The fixed base of a lifting beam on a pallet robot. It holds the mechanism that raises the beam's cap. Sizes are from the beam's middle and from the deck it stands on.

- Two crank shafts, 16 mm, lie across at -420 and 340, 24 up. The cranks are 121 wide. Each shaft loads its supports with up to 6.5 kN.
- An actuator pushes the front crank with 8 kN. Its lugs are welded to the base, with a pin at 130, 36 up, put in from the side.
- Guide bosses of 49.8 mm are welded in at ±500.
- M8 bolts to the robot: (±455; ±30).
- A cable grommet with a 36 mm neck at 290, 30 to the left or right depending on the beam's side.
- Limit switches on M3 screws at (134 and 166; ±48).
- Moving rails hang to 5 mm above the deck, out to 55 each side.
- A flexible cover leaves 139 mm of width and 1,197 of length.
- 400 a year.

The actuator's push and the cranks' reaction are equal and opposite. If one piece holds both, the 8 kN stays inside it and the deck bolts see little more than the lifted weight. A folded U does this: its walls hold the shafts and its floor takes the lugs.

It is 4 mm S235, laser-cut and folded, 1,090 mm long, 130 mm wide and 42 mm high. Inside, 122 mm leaves 0.5 mm beside each end of the cranks. The floor's top is at 4 mm, just under the moving rails. A shaft bears on each wall with 3,250 / (16 x 4) = 51 MPa.

Folding can't keep two holes in line closely enough for a shaft, so the 16 mm holes are reamed through both walls afterwards. A notch 20 mm wide, open at the top of each wall, lets the actuator's pin in from the side.

Grommet holes are cut on both sides of the centre, so the same channel fits the left and the right beam.

The model, in CadQuery:

```python
"""Beam channel."""

import cadquery as cq

SIDES = (-1, 1)  # left, right
CORNERS = ((-1, -1), (-1, 1), (1, -1), (1, 1))  # front left, front right, rear left, rear right
CLEARANCE = {3: 3.4, 4: 4.5, 5: 5.5, 6: 6.6, 8: 9, 10: 11}
CHANNEL_L, CHANNEL_W, CHANNEL_H, CHANNEL_T = 1090, 130, 42, 4
CRANK_X = (-420, 340)
CRANK_Z = 24
PIN_D = 16
LUG_X = 130
LUG_Z = 36
GUIDE_X = 500
LIFT_BOLTS = [(sx * 455, sy * 30) for sx, sy in CORNERS]
DOWN_SWITCH_X, DOWN_SWITCH_Y, DOWN_SWITCH_PITCH, LIFT_CABLE_X, LIFT_CABLE_Y = 150, 48, 32, 290, 30
GROMMET_HOLE = 36
GUIDE_BOSS_D = 50
GUIDE_SPOTS = [(s * GUIDE_X, 0) for s in SIDES]


def holes(d, spots, plane="XY"):
    return cq.Workplane(plane).pushPoints(spots).circle(d / 2).extrude(CHANNEL_W, both=True)


def trough(length, width, height, r):
    """Block standing on z = 0, with its two long bottom edges rounded."""
    return (
        cq.Workplane("XY")
        .box(length, width, height, centered=(True, True, False))
        .edges("|X and <Z")
        .fillet(r)
    )


channel = trough(CHANNEL_L, CHANNEL_W, CHANNEL_H, 2 * CHANNEL_T).cut(
    trough(CHANNEL_L + 20, CHANNEL_W - 2 * CHANNEL_T, CHANNEL_H, CHANNEL_T).translate((0, 0, CHANNEL_T))
)

# the lug pin's way in
lug_slot = (
    cq.Workplane("XY")
    .box(20, CHANNEL_W + 20, CHANNEL_H, centered=(True, True, False))
    .edges("|Y and <Z")
    .fillet(8)
    .translate((LUG_X, 0, LUG_Z - 10))
)

result = (
    channel
    .cut(holes(PIN_D, [(x, CRANK_Z) for x in CRANK_X], "XZ"))
    .cut(lug_slot)
    .cut(holes(CLEARANCE[8], LIFT_BOLTS))
    .cut(holes(GUIDE_BOSS_D + 0.2, GUIDE_SPOTS))
    .cut(holes(GROMMET_HOLE, [(LIFT_CABLE_X, s * LIFT_CABLE_Y) for s in SIDES]))
    .cut(holes(3, [(DOWN_SWITCH_X + k * DOWN_SWITCH_PITCH / 2, s * DOWN_SWITCH_Y) for s, k in CORNERS]))
)
```
